Plate under the patient's shoe on a powered walking frame, left and right foot; 80 a year.

- Datum: below the ankle axis, middle of the shoe; x outward, y forward, mm.
- The patient wears ordinary shoes. A cushioned sole is glued underneath and rests on the treadmill.
- Ankle bracket stands on top, x 91.5 to 117.5, y ±41. Three M6 screws go up into it at x 99.5, y −32, 0, 32.
- Heel cup: M4 screws from above at (±28, −14) and (0, −66).
- Two straps over the foot, at y 48 and 135. Outer ends: pairs of M4 at x 63, 14 apart. Inner ends: one M4 each, entering the plate's inner edge from the side.
- Load: 1,000 N standing. When the patient rolls onto the forefoot, 135 Nm about the ankle axis passes into the bracket.

The forefoot load governs. Its 135 Nm has to twist through the tab between shoe and bracket, about 91 mm long there. At 8 mm thick the shear is 3 × 135,000 / (91 × 64) = 70 MPa, comfortable in 7075. The same 8 mm leaves 2 mm of metal on each side of the M4 threads in the inner edge.

A flat plate suits water-jet cutting, with holes and threads drilled in a jig. A laser's heat can leave fine cracks along the edge of 7075, and they could grow in a plate that is loaded at every step. All the holes in its face go right through and the edge threads sit at mid-thickness, so the plate turns over to serve the other foot.

The outline is 310 mm long and 138 mm wide under the shoe, rounded at heel and toe. The tab reaches out to x 117.5, flush with the bracket, and blends into the sole on a slope at the front, where the load comes from. The plate is anodised, since it is wiped and walked on every day.

The part in build123d (millimetres):

```python
"""Footplate."""

import math
from functools import cache
from build123d import *

ANKLE_X = 222
LEG_X = 128
PITCH = {3: 0.5, 4: 0.7, 5: 0.8, 6: 1, 8: 1.25, 10: 1.5, 12: 1.75}
TAP_DRILL = {3: 2.5, 4: 3.3, 5: 4.2, 6: 5, 8: 6.8, 10: 8.5, 12: 10.2}
CLEAR = {3: 3.4, 4: 4.5, 5: 5.5, 6: 6.6, 8: 9}
STRAP_BOLT = 7
ANKLE_POCKET_Z = (18, 39)
ARM_Z = sum(ANKLE_POCKET_Z) / 2
ARM_T = 10
FOOT_T = 8
SOLE_HALF = 66
SOLE_OUTER = 72
HEEL_Y = -98
TOE_Y = 212
FOOT_EDGE = ANKLE_X + ARM_Z - ARM_T / 2 - LEG_X
FOOT_BRACKET = (26, 82, 24)
FOOT_BOLT_HEEL = 18
FOOT_BOLT_Y = (-32, 0, 32)
HEEL_BOLTS = [(-28, -14), (28, -14), (0, -66)]
FOOT_STRAPS = {"Instep": (48, 92, 38), "Toe": (135, 58, 25)}  # place, height, width
STRAP_BOLT_X = 63
FOOT_LADDER_THREAD = 10


def grid(xs, ys):
    return [(x, y) for x in xs for y in ys]


def both(*values):
    return [way * v for v in values for way in (-1, 1)]


def level(z):
    return Plane.XY.offset(z)


def across(x):
    return Plane.YZ.offset(x)


def corner(before, at, after):
    """Start, middle and end of the arc that rounds a corner (x, y, radius), and the angle that it turns through."""
    p, r = Vector(at[:2]), at[2] if len(at) > 2 else 0
    a, b = (p - Vector(before[:2])).normalized(), (Vector(after[:2]) - p).normalized()
    turn = math.atan2(a.cross(b).Z, a.dot(b))
    if not r:
        return p, p, p, math.degrees(turn)
    reach = r * math.tan(abs(turn) / 2)
    return p - a * reach, p + (b - a).normalized() * (r / math.cos(turn / 2) - r), p + b * reach, math.degrees(turn)


def closed(arcs):
    """The face inside a chain of arcs or points that straight lines connect."""
    with BuildSketch() as sketch:
        with BuildLine():
            for (start, middle, end), following in zip(arcs, arcs[1:] + arcs[:1]):
                if (end - start).length > 1e-6:
                    ThreePointArc(start, middle, end)
                if (following[0] - end).length > 1e-6:
                    Line(end, following[0])
        make_face()
    return sketch.sketch


def outline(points):
    """A polygon; a third number rounds that corner."""
    return closed([corner(points[k - 1], p, points[(k + 1) % len(points)])[:3] for k, p in enumerate(points)])


def chamfered(profile):
    """A half section of corners (diameter, z, chamfer) as plain points (radius, z)."""
    plain_corners, out = [Vector(p[0] / 2, p[1]) for p in profile], []
    for k, (p, given) in enumerate(zip(plain_corners, profile)):
        neighbours = (plain_corners[k - 1], plain_corners[(k + 1) % len(profile)])
        out += [p + (q - p).normalized() * given[2] for q in neighbours] if len(given) > 2 else [p]
    return [(p.X, p.Y) for p in out]


def spin(profile, mode=Mode.ADD):
    revolve(Plane.XZ * outline(chamfered(profile)), Axis.Z, mode=mode)


def pad(plane, sketch, amount, mode=Mode.ADD):
    extrude(plane * sketch, amount, dir=plane.z_dir, mode=mode)


def turned(profile):
    with BuildPart() as part:
        spin(profile)
    return part.part


def tube(bore, d, z0, z1, edge=0):
    return turned([(x, z, edge) if edge else (x, z) for x, z in ((bore, z0), (d, z0), (d, z1), (bore, z1))])


def plain(d, depth):
    return tube(0, d, -depth, 0)


def drill_point(d, depth):
    return [(d, -depth), (0, -depth - d / 2 / math.tan(math.radians(70)))]


def tapped(m, depth):
    return turned([(0, 0), (m, 0), (m, -depth), (TAP_DRILL[m], -depth), *drill_point(TAP_DRILL[m], depth + 3 * PITCH[m])])


def holes(plane, points, cutter, back=False):
    """Sinks the cutter into the plane at each point, against its normal, or along it from the back."""
    with Locations(*(plane.location * Pos(*p) * Rot(180 * back, 0, 0) for p in points)):
        add(cutter, mode=Mode.SUBTRACT)


FOOT_BOLTS = grid([FOOT_EDGE - FOOT_BOLT_HEEL], FOOT_BOLT_Y)
FOOT_STRAP_Y = [y for y, _, _ in FOOT_STRAPS.values()]


def sole_outline():
    tab, heel = FOOT_BRACKET[1] / 2 + 1, SOLE_HALF - 7
    return outline([(heel, HEEL_Y, 50), (heel + 2, -tab, 6), (FOOT_EDGE, -tab, 3), (FOOT_EDGE, tab, 3), (SOLE_OUTER, tab + 12, 15),
                    (SOLE_OUTER, TOE_Y, 62), (-SOLE_HALF, TOE_Y, 50), (-SOLE_HALF, 15, 200), (-heel, HEEL_Y, 56)])


@cache
def make_footplate():
    with BuildPart() as part:
        pad(level(0), sole_outline(), FOOT_T)
        holes(level(FOOT_T), FOOT_BOLTS, plain(CLEAR[6], FOOT_T))
        holes(level(FOOT_T), HEEL_BOLTS + grid([STRAP_BOLT_X], [y + dy for y in FOOT_STRAP_Y for dy in both(STRAP_BOLT)]), plain(4, FOOT_T))
        holes(across(-SOLE_HALF), grid(FOOT_STRAP_Y, [FOOT_T / 2]), tapped(4, FOOT_LADDER_THREAD), back=True)
    return part.part


result = make_footplate()
```
